A light display drum, 109 mm inside, needs a carrier at its lower end that also drives it at 30 rpm, clockwise seen from above. The carrier stands on a bushing, whose seat is the datum: 18 mm across, with a spigot above it that tapers from 10.4 to 10.1 mm over 11 mm and ends in a cone, 2.4 mm across at 19 mm. A 3 mm steel rod, 40 mm long, crosses the axis 4 mm below the seat and turns with the bushing. The drum has two opposite 3.2 mm holes, 5 mm above its lower edge, for 2.9 mm tapping screws. Carrier and drum are lowered in from above, unseen, and must lift off again. Fixed parts begin 61 mm from the axis and 9.5 mm below the seat; screw ends from 30 mm out rise to 2 mm below it. Yearly need: 10,000.

Lowered in blind, the wheel has to find its own place. Its 10.5 mm bore opens to 12.7 at the mouth, so the bushing's cone catches it from 5 mm aside. Two dogs hang 7.5 mm down, past the rod, and overlap it by 5 mm. Their tips are gables, which slip off the rod to either side.

The dogs are 8 mm long and lie under two of the four spokes. All spokes are set 2.55 mm off centre, which puts the dogs' faces against the rod's side while the rod stays on the axis.

A rim 108.4 mm across and 11 mm high centres the drum, with 0.3 mm of room all round, and a 1.5 mm flange carries its edge. Two pads behind the rim give the screws depth, with 2.3 mm pilot holes. Injection-moulded ABS suits the light load; walls of about 2 mm with draft draw straight along the axis. The pilot holes lie across the draw and are drilled after moulding.

The model, in FreeCAD:

```python
"""Wheel. Carries and drives the drum; z = 0 is its lower face."""

import math

import FreeCAD as App
import Part
from FreeCAD import Vector

DRUM_R = 55
FLANGE_T = 1.5
RIM_R = 54.2
RIM_H = 11
WHEEL_HUB = (7.5, 12)
BORE = 10.5
SPOKE_T = 2.2
DRUM_SCREW = 6.5
PILOT = 2.3
DOG_AT, DRIVE_TURN = (16, -2.55), 45  # the rod pushes two dogs under the wheel's spokes
DOG = [((8, SPOKE_T), 0), ((7.7, 2), -6), ((7.4, 0.4), -7.5)]  # section and height: its tip is a gable, which slips past the rod


def turned(outline):
    points = [Vector(x, 0, z) for x, z in outline]
    face = Part.Face(Part.makePolygon(points + points[:1]))
    return face.revolve(Vector(0, 0, 0), Vector(0, 0, 1), 360)


def about_z(body, angle):
    return body.rotated(Vector(0, 0, 0), Vector(0, 0, 1), angle)


def tapered_block(length, width, height, taper):
    """Centred on the z axis, standing on z = 0; its sides lean in by taper degrees."""
    x, y = length / 2, width / 2
    lean = height * math.tan(math.radians(taper))
    block = Part.makeWedge(-x, 0, -y, -y + lean, -x + lean, x, height, y, y - lean, x - lean)
    return block.rotated(Vector(0, 0, 0), Vector(1, 0, 0), 90)  # a wedge narrows along y


def dog_section(size, height):
    x, y = size[0] / 2, size[1] / 2
    corners = [(-x, -y), (x, -y), (x, y), (-x, y), (-x, -y)]
    return Part.makePolygon([Vector(DOG_AT[0] + dx, DOG_AT[1] + dy, height) for dx, dy in corners])


def wheel_bore():
    """Chamfered at its mouth."""
    return turned([(0, 0), (BORE / 2 + 1.1, 0), (BORE / 2 + 0.1, 1.5), (BORE / 2, WHEEL_HUB[1]), (0, WHEEL_HUB[1])])


r, high = WHEEL_HUB
wheel = turned([(RIM_R - 2.2, 0), (DRUM_R + 1, 0), (DRUM_R + 0.95, FLANGE_T), (RIM_R, FLANGE_T), (RIM_R - 0.1, RIM_H), (RIM_R - 2, RIM_H)])
parts = [turned([(0, 0), (r + 0.2, 0), (r, high), (0, high)])]

# spokes
spoke = tapered_block(48, SPOKE_T, RIM_H - 3, 1).translated(Vector(RIM_R - 25, DOG_AT[1], 0))
for turn in (0, 90, 180, 270):
    parts.append(about_z(spoke, DRIVE_TURN + turn))

# screw pads
pad = tapered_block(6.2, 6.2, RIM_H - 0.5, 1).translated(Vector(0, RIM_R - 3.9, 0))
parts += [pad, about_z(pad, 180)]

dog = Part.makeLoft([dog_section(size, height) for size, height in DOG], True, True)
for turn in (0, 180):
    parts.append(about_z(dog, DRIVE_TURN + turn))

wheel = wheel.multiFuse(parts).removeSplitter()

wheel = wheel.cut(wheel_bore())

rim_hole = Part.makeCylinder(PILOT / 2, 9, Vector(0, -DRUM_R, DRUM_SCREW), Vector(0, 1, 0))
wheel = wheel.cut(rim_hole).cut(about_z(rim_hole, 180))

result = wheel.removeSplitter()
Part.show(result)
```
